Each end of a workpiece rotator stands on a column; with two stations that makes 48 columns a year.

Heights are from the floor. The column stands on a foot plate whose upper face is at 132 mm, and carries a cap plate whose lower face is at 930. Both plates measure 340 mm along the rotator's axis and 440 across it, and both are joined to the column all round. On the head columns a small scanner plate, 160 × 110, sits on the side toward the work at 250 mm.

The rotator's drive twists the top about its own axis with up to 4.5 kN m. Under that, the cap may tilt by no more than 0.1 mrad against the foot, because the torch doesn't correct its path while it welds. Spatter and grit are normal.

Stiffness decides here, not strength. The tilt is M × L / (E × I), with a length of 930 - 132 = 798 mm. A 200 mm square tube with an 8 mm wall has 38 million mm⁴ and would tilt by 0.45 mrad. A box section of 300 × 400 × 8 has about 260 million: 4.5e6 × 798 / (210,000 × 260e6) = 0.07 mrad. Its stress is only some 3.5 MPa.

The 400 mm side stands across the rotator's axis, where the torque bends it. Both plates then stand 20 mm past the column on every side, which leaves a ledge for the fillet welds.

It is S235, sawn square to length, with no holes. The broad flat side takes the scanner's plate directly. Precision isn't asked of the saw, as the faces that carry the drive lie above the cap.

CAD program (CadQuery, mm):

```python
"""Column. Its lower end is z = 0, which lies 132 mm above the floor; x runs along the rotator's axis."""

import cadquery as cq

ANCHOR = (320, 160, 12)
SLEEPER = (200, 100, 6)
PLATFORM_TOP = ANCHOR[2] + SLEEPER[1]


def sawn(wide, high, wall, length):
    """Box section to EN 10219."""
    bore = (
        cq.Workplane("XY")
        .rect(wide - 2 * wall, high - 2 * wall)
        .extrude(length)
        .edges("|Z")
        .fillet(wall)
    )
    return (
        cq.Workplane("XY")
        .rect(wide, high)
        .extrude(length)
        .edges("|Z")
        .fillet(2 * wall)
        .cut(bore)
    )


COLUMN_PLATE = (340, 440, 20)
CAP_Z = 950
COLUMN = (300, 400, 8, CAP_Z - PLATFORM_TOP - 2 * COLUMN_PLATE[2])

result = sawn(*COLUMN)
```
